Two wheels share a box that rocks 3° each way on this pin, which joins it to a central column. Measured along the pin from the column's axis, the column's foot fills 12.75 mm to each side with a 16 mm bore. Bronze bushes with a 16.02 mm bore follow from 13 to 25 mm, in plates whose outer faces are at 27 mm. Gear motors stand at 36.5 mm on both sides. The spring puts up to 1,125 N upright across the pin, the wheels' peak pull adds a pitching moment of 60 N m, and the stop that ends the rocking loads it sideways with up to 4.4 kN. The pin must stay put endwise, yet come out with hand tools in the operator's workshop. Yearly need: 300.

Each bush takes 1,125 / 2 + 60,000 / 38 = 2.1 kN upright and 2.2 kN sideways, 3.1 kN together. The pin bends at the foot's face, 6.25 mm from the bush's middle, with about 19 N m. On a 15.96 mm diameter that is 48 MPa, so strength is ample, and the diameter follows from the bores.

The pin is turned from quenched and tempered 42CrMo4 bar, which is hard enough to run in bronze without a later heat treatment that could bend it. It has 0.06 mm of play in the bushes.

A groove near each end, 12 mm across, takes a standard E-clip that snaps off with a screwdriver. The grooves start 27.3 mm from the middle, 0.3 mm outside the plates, so the clips do not drag. At 63 mm overall the pin leaves 2.85 mm of steel beyond each groove and stays 5 mm clear of the motors. The ends are chamfered to enter the bushes, and the pin is oiled.

CAD program (build123d, mm):

```python
"""Pivot pin."""

from collections import namedtuple
from math import radians, tan
from build123d import *

Clip = namedtuple("Clip", "groove outside thick")
LEAD_IN = 0.5
SLIP = 0.04
CROSS_X, CROSS_T = 21, 12
PIVOT_D = 16
PIVOT_L = 63
E_CLIP, CLIP_PLAY = Clip(12, 23, 1.3), 0.3  # DIN 6799


def outline(corners):
    """A polygon with a radius at each corner."""
    edges, ends = [], []
    for before, (x, y, r), after in zip([corners[-1], *corners], corners, [*corners[1:], corners[0]]):
        p = Vector(x, y)
        a, b = (Vector(*before[:2]) - p).normalized(), (Vector(*after[:2]) - p).normalized()
        reach = r / tan(radians(a.get_angle(b)) / 2) if r else 0
        ends.append((p + a * reach, p + b * reach))
        if r:
            edges.append(Edge.make_tangent_arc(ends[-1][0], -a, ends[-1][1]))
    edges += [Edge.make_line(p, q) for (_, p), (q, _) in zip(ends, [*ends[1:], ends[0]]) if (p - q).length > 1e-6]
    return Face(Wire(edges))


def turned(profile, mode=Mode.ADD):
    """Revolves (diameter, z) or (diameter, z, corner radius) about z."""
    revolve(Plane.XZ * outline([(d / 2, z, r[0] if r else 0) for d, z, *r in profile]), Axis.Z, mode=mode)


PIN_D, CLIP_AT, CLIP_GROOVE = PIVOT_D - SLIP, CROSS_X + CROSS_T / 2 + CLIP_PLAY, E_CLIP.thick + 0.05

end = [(PIN_D, CLIP_AT), (E_CLIP.groove, CLIP_AT), (E_CLIP.groove, CLIP_AT + CLIP_GROOVE), (PIN_D, CLIP_AT + CLIP_GROOVE), (PIN_D, PIVOT_L / 2 - LEAD_IN), (PIN_D - 1, PIVOT_L / 2), (0, PIVOT_L / 2)]
with BuildPart() as pin:
    turned([*((d, -z) for d, z in reversed(end)), *end])

result = pin.part
```
